The heated chamber of a benchtop vacuum oven stands on two of these, one at each side, between its ribs and two bearers in the case.

- Sideways sizes run from the chamber's centre plane, lengthwise ones from the front bearer's holes.
- Bearers: 8 mm holes for M6, 186 out, at 0 and 274 back.
- Ribs: undersides 36.8 above the bearers; 7 mm holes for M6, 158 out, at 11 forward and 137 back.
- Load: chamber 17 kg, shelves 4 kg and samples 35 kg, so about 275 N on each support. The latched door also pushes each one back with 74 N.
- The supports go on the chamber at the bench. Once it is in the case, only the bearers' holes can be reached, from below.
- The chamber's wall reaches about 150 °C; the air around is dry.
- 4,000 a year, left and right together.

The two rows of holes are 28 mm apart sideways and 36.8 mm in height, which suggests a Z section. I fold it from 2 mm galvanised DX51D, laser cut, 316 long. The zinc is protection enough in dry air, so it needs no paint.

The upper flange points inward and the foot outward. Nothing then lies under the rib screws, and a driver reaches them straight from below. The door's push runs along the web, its stiff direction.

Nobody can hold a nut on the foot once the chamber is in. Its two holes are therefore 8.7 mm, for M6 clinch nuts.

The ribs need only two holes, but I cut three, 148 apart. The middle one lies halfway between the foot's holes, so the pattern is symmetrical, and the same piece turned end for end fits the other side. They are 7 mm, which leaves 0.5 round an M6 screw for the scatter of a welded chamber.

The part in build123d (millimetres):

```python
"""Chamber support. Z section; the web's outer face lies on x = 0, 172 out from the chamber's centre plane, and +x points outward.
y = 0 is the middle of its length, 137 back from the front bearer's holes; z = 0 is the bearers' top."""

from build123d import *

FOOT_H = 20
CASE_T = 1.2
FLOOR = FOOT_H + CASE_T
FOOT_YS = (23, 347)
BEARER_YS = (73, FOOT_YS[1])
BEARER_H = 16
CZ = 239
ROOM_H = 275
ROOM_D = 300
WALL = 2.5
MOUTH_Y = -14
ROOM_Y = MOUTH_Y + ROOM_D / 2
HALF_H = ROOM_H / 2 + WALL
RIB = 25
RIB_LANE = 120
RIB_HOLE = 14
SUPPORT_T, SUPPORT_WEB, SUPPORT_TOP_X, SUPPORT_FOOT_X = 2, 172, 158, 186
SUPPORT_L = 316
SUPPORT_FLANGES = (24, 26)
SUPPORT_H = CZ - HALF_H - RIB - FLOOR - BEARER_H
RIB_BOLT_YS = (ROOM_Y - RIB_LANE / 2 - RIB_HOLE, ROOM_Y + RIB_LANE / 2 + RIB_HOLE)
WIDE = {4: 5, 5: 6, 6: 7}  # across bends and welds
CLINCH = {3: (4.2, 6.3, 1.5), 4: (5.4, 7.9, 2), 5: (6.4, 8.7, 2), 6: (8.7, 11, 4)}  # hole, body, height


def bent(t, *points):
    """Section of folded sheet, inner radius t. The points follow one face; the metal lies to their left."""
    path = [Vector(*p) for p in points]
    ways = [(b - a).normalized() for a, b in zip(path, path[1:])]
    lefts = [Vector(-w.Y, w.X) for w in ways]
    edges = [Edge.make_line(path[0], path[0] + lefts[0] * t), Edge.make_line(path[-1], path[-1] + lefts[-1] * t)]
    for depth in (0, t):
        last = path[0] + lefts[0] * depth
        for corner, a, b in zip(path[1:], lefts, lefts[1:]):
            reach = 2 * t if a.cross(b).Z > 0 else -t
            centre = corner + (a + b) * (reach / (1 + a.dot(b)))
            start, mid, end = (centre + n * (depth - reach) for n in (a, (a + b).normalized(), b))
            edges += [Edge.make_line(last, start), Edge.make_three_point_arc(start, mid, end)]
            last = end
        edges.append(Edge.make_line(last, path[-1] + lefts[-1] * depth))
    return Face(Wire.combine(edges)[0])


t = SUPPORT_T
with BuildPart() as support:
    extrude(Plane.XZ * bent(t, (-SUPPORT_FLANGES[0], SUPPORT_H - t), (-t, SUPPORT_H - t), (-t, 0), (SUPPORT_FLANGES[1], 0)), SUPPORT_L / 2, both=True)
    with Locations((SUPPORT_TOP_X - SUPPORT_WEB, 0)), GridLocations(0, RIB_BOLT_YS[1] - RIB_BOLT_YS[0], 1, 3):
        Hole(WIDE[6] / 2)
    with Locations((SUPPORT_FOOT_X - SUPPORT_WEB, 0)), GridLocations(0, BEARER_YS[1] - BEARER_YS[0], 1, 2):
        Hole(CLINCH[6][0] / 2)

result = support.part
```
